- Fixes a hollow rotary feedthrough to a vacuum chamber and houses its shaft's front bearings. Datum: chamber-side face, z = 0.
- Chamber: CF100, knife edge 115.3 mm, gasket recess 120.6 mm, 16 M8 studs on 130.3 mm.
- Bearings: three, 88.9 mm outside, from z = 3.16 to 22.21, then a 0.5 mm shim. Six clamps with M1.6 screws on 92.1 mm land at z = 3.2.
- Behind: a 316L tube starts at z = 19.8, 105 mm outside, with a socket 95 mm wide and 10 mm deep. The joint is permanent and gas-tight, with no pockets open to vacuum.
- An 86 mm rotor passes through from the front.
- Motor bracket: 8 M6 screws on 135 mm, 22.5° apart, heads below the face.
- Load: 10.3 kN radial on the bearings, 515 N axial towards the chamber.
- 1e-10 mbar, baked at 250 °C. 150 a year.

The flange has to seal, carry 10.3 kN and be welded to a tube, so I turn it from 316L, the tube's own steel.

The bearing seat is 88.92 mm, 0.02 mm over the rings. It ends in a floor at 22.71 mm that supports the shim and still leaves 86.8 mm for the rotor. That is deeper than the 19.8 mm flange, so the seat runs on into a hub. The hub is 94.94 mm across and 10 mm long and fills the tube's socket.

The weld goes inside, where it leaves no gap open to vacuum. A lip 1 mm thick with a 2 mm relief groove behind it melts without heating the whole hub. The bearing seat and knife edge are finished after welding, in one setting.

The M6 holes sit midway between the stud holes, with 10 mm deep counterbores for the heads. Leak-test grooves cross the rim outside the knife edge.

The model, in CadQuery:

```python
"""Front flange."""

import math
import cadquery as cq

EDGE, BREAK = 0.5, 0.3  # chamfers on outer edges, and at seats and holes
PLAY = 0.06
SLIP = 0.02  # of bearing rings that stand still; those that turn are pressed or clamped
FRONT_OD = 88.9
FRONT_W = 6.35
FRONT_SET = 3
CF100_RECESS, CF100_KNIFE, CF100_PCD, CF100_BOLTS, CF100_HOLE = 120.6, 115.3, 130.3, 16, 8.4
KNIFE_TIP, SEAL_FLOOR, KNIFE_ANGLE = 0.65, 1.2, 20
LEAK_R = 1  # half-round leak-test grooves
FLANGE_D, FLANGE_T = 151.6, 19.8
RIM_LINE_W, RIM_LINE_DEPTH = 0.5, 0.3  # fine groove round the middle of the rim
MOUTH_D, LEDGE_D, LEDGE_Z = 101.5, 96, 3.2
BRACKET_PCD, BRACKET_HOLES, BRACKET_FIRST, BRACKET_SINK_D = 135, 8, 202.5, 10.5  # counterbores for a motor bracket
BRACKET_HOLE, BRACKET_SINK = 6.6, 10
HUB_D, HUB_L = 95, 10  # enters the tube's socket
WELD_LIP, WELD_LIP_D, WELD_RELIEF_W, WELD_RELIEF_D = 1, 87.6, 2, 90.8
CLAMPS, CLAMP_PCD = 6, 92.1
CLAMP_SCREW = 1.6
CLAMP_TAP = 4.5
SHIM_T = 0.5
NIP = 0.04  # the shim makes the set stand so far proud under the clamps
WALL_ID = 86.8
X_FRONT = LEDGE_Z - NIP
X_SPACER = X_FRONT + FRONT_SET * FRONT_W
KNIFE_SLOPE = math.tan(math.radians(KNIFE_ANGLE))
BOLT_STEP = 360 / CF100_BOLTS
FRONT_BORE = FRONT_OD + SLIP
FRONT_FLOOR = X_SPACER + SHIM_T
HUB_END = FLANGE_T + HUB_L


def section(*corners):
    """Half section of a turned piece, from (diameter, z) corners."""
    return cq.Workplane("XZ").polyline([(d / 2, z) for d, z in corners]).close()


def rims(piece, *corners):
    """The circular edges at these (diameter, z) corners."""
    return piece.edges("%CIRCLE").filter(
        lambda edge: any(abs(2 * edge.radius() - d) < 0.001 and abs(edge.Center().z - z) < 0.001
                         for d, z in corners))


def knife(tip_d, outer_d):
    """A CF knife edge as (diameter, depth): inner foot, tip, end of the outer flank."""
    return [(tip_d - 2 * (SEAL_FLOOR - KNIFE_TIP) * KNIFE_SLOPE, SEAL_FLOOR), (tip_d, KNIFE_TIP),
            (outer_d, KNIFE_TIP + (outer_d - tip_d) / 2 * KNIFE_SLOPE)]


def weld_lip(seam, way):
    """A thin lip at the inside weld, and the relief groove behind it."""
    lip, relief = seam + way * WELD_LIP, seam + way * (WELD_LIP + WELD_RELIEF_W)
    return [(WELD_LIP_D, seam), (WELD_LIP_D, lip), (WELD_RELIEF_D, lip), (WELD_RELIEF_D, relief), (WALL_ID, relief)]


hub = HUB_D - PLAY
flange = section(
    (FRONT_BORE, LEDGE_Z), (LEDGE_D, LEDGE_Z), (MOUTH_D, SEAL_FLOOR), *knife(CF100_KNIFE, CF100_RECESS),
    (CF100_RECESS, 0), (FLANGE_D, 0), (FLANGE_D, FLANGE_T), (hub, FLANGE_T), (hub, HUB_END),
    *weld_lip(HUB_END, -1), (WALL_ID, FRONT_FLOOR), (FRONT_BORE, FRONT_FLOOR),
).revolve(360, (0, 0), (0, 1))
flange = rims(flange, (FLANGE_D, 0), (FLANGE_D, FLANGE_T), (hub, HUB_END)).chamfer(EDGE)
flange = rims(flange, (FRONT_BORE, LEDGE_Z)).chamfer(BREAK)

# line round the rim
rim_line = (
    cq.Workplane("XZ")
    .moveTo(FLANGE_D / 2, FLANGE_T / 2)
    .rect(2 * RIM_LINE_DEPTH, RIM_LINE_W)
    .revolve(360, (0, 0), (0, 1))
)
flange = flange.cut(rim_line)

# holes, all from the sealing face
front = cq.Workplane(cq.Plane(origin=(0, 0, 0), xDir=(1, 0, 0), normal=(0, 0, -1)))
flange = (
    flange.copyWorkplane(front)
    .polarArray(CF100_PCD / 2, BOLT_STEP / 2, 360, CF100_BOLTS)
    .cskHole(CF100_HOLE, CF100_HOLE + 2 * BREAK, 90)
    .polarArray(BRACKET_PCD / 2, -BRACKET_FIRST, -BOLT_STEP, BRACKET_HOLES, fill=False)
    .cboreHole(BRACKET_HOLE, BRACKET_SINK_D, BRACKET_SINK)
    .polarArray(CLAMP_PCD / 2, 0, 360, CLAMPS)
    .hole(CLAMP_SCREW, LEDGE_Z + CLAMP_TAP)
)

# leak-test grooves
groove = (
    cq.Workplane("XZ")
    .workplane(offset=CF100_RECESS / 2 - LEAK_R)
    .circle(LEAK_R)
    .extrude((FLANGE_D - CF100_KNIFE) / 2)
)
flange = flange.cut(groove).cut(groove.mirror("XZ"))

result = flange
```
